Inside a contactor's cover, something soft must press on the back of the fixed magnet core, so that the core, coil and chassis behind it stay seated without rattling, and must cushion the blow each time the magnet closes. The cover has a nest 8.8 by 19.8 mm, whose floor is 4.2 mm from the core's back and whose walls end 0.6 mm from it. Two ribs, 1 mm wide and 10 mm apart, cross that floor and stand 3.1 mm from the core. The piece is put into the cover first and must stay there while the cover is turned over and fitted. It sits next to a coil that may be energised for years. One goes into each of 200,000 contactors a year.

The pad has to stay springy for years in the coil's warmth, and silicone keeps its elasticity in heat better than common rubbers. But ordinary silicone gives off siloxane vapour, which arcs turn into insulating silica on the contacts in the same housing. The sheet is therefore a post-cured grade, low in volatile siloxanes. A plain flat shape is enough, so it is cut from 4 mm sheet with a steel-rule die, which costs little to make.

The ribs leave 3.1 mm, so they squeeze the pad by 4 - 3.1 = 0.9 mm. If the moulded parts add up to a gap 0.5 mm larger, 0.4 mm of squeeze remains. Between and beside the ribs, the nest's floor is 4.2 mm from the core. Rubber hardly shrinks in volume, so it needs room to bulge there, which keeps the force on the cover lower than squeezing the whole face. The nest up to the core has 8.8 × 19.8 × 4.2 - 2 × 8.8 × 1.1 = 712 mm³. A pad of 9 by 20 mm, which fills the nest's outline, would have 717 mm³ and lack that room. If the gap comes out 0.5 mm smaller, only 625 mm³ is left, the slit round the nest's walls shrinks to 0.1 mm, and such a pad would hold the cover off. The pad is therefore only 7 mm wide, and its 568 mm³ fits even the smaller gap.

At 20.4 mm, the pad is 0.6 mm longer than the nest, which pinches it lengthwise, so that it stays in the upturned cover without glue. A steel-rule die can cut 4 mm rubber about 0.4 mm too small. A pad meant to be 20 mm long, with a pinch of only 0.2 mm, could then drop out, but at 20.4 mm a pinch of 0.2 mm remains on a short pad. The corners have a 1 mm radius.

The model, in CadQuery:

```python
"""Core pad."""

import cadquery as cq

# Post-cured silicone sheet, low in volatile siloxanes
PAD = (4, 7, 20.4)  # thickness, width with room to bulge, and length, which the nest pinches

# A flat stamping with rounded corners
result = (
    cq.Workplane("YZ")
    .rect(*PAD[1:])
    .extrude(PAD[0])
    .edges("|X")
    .fillet(1)
)
```
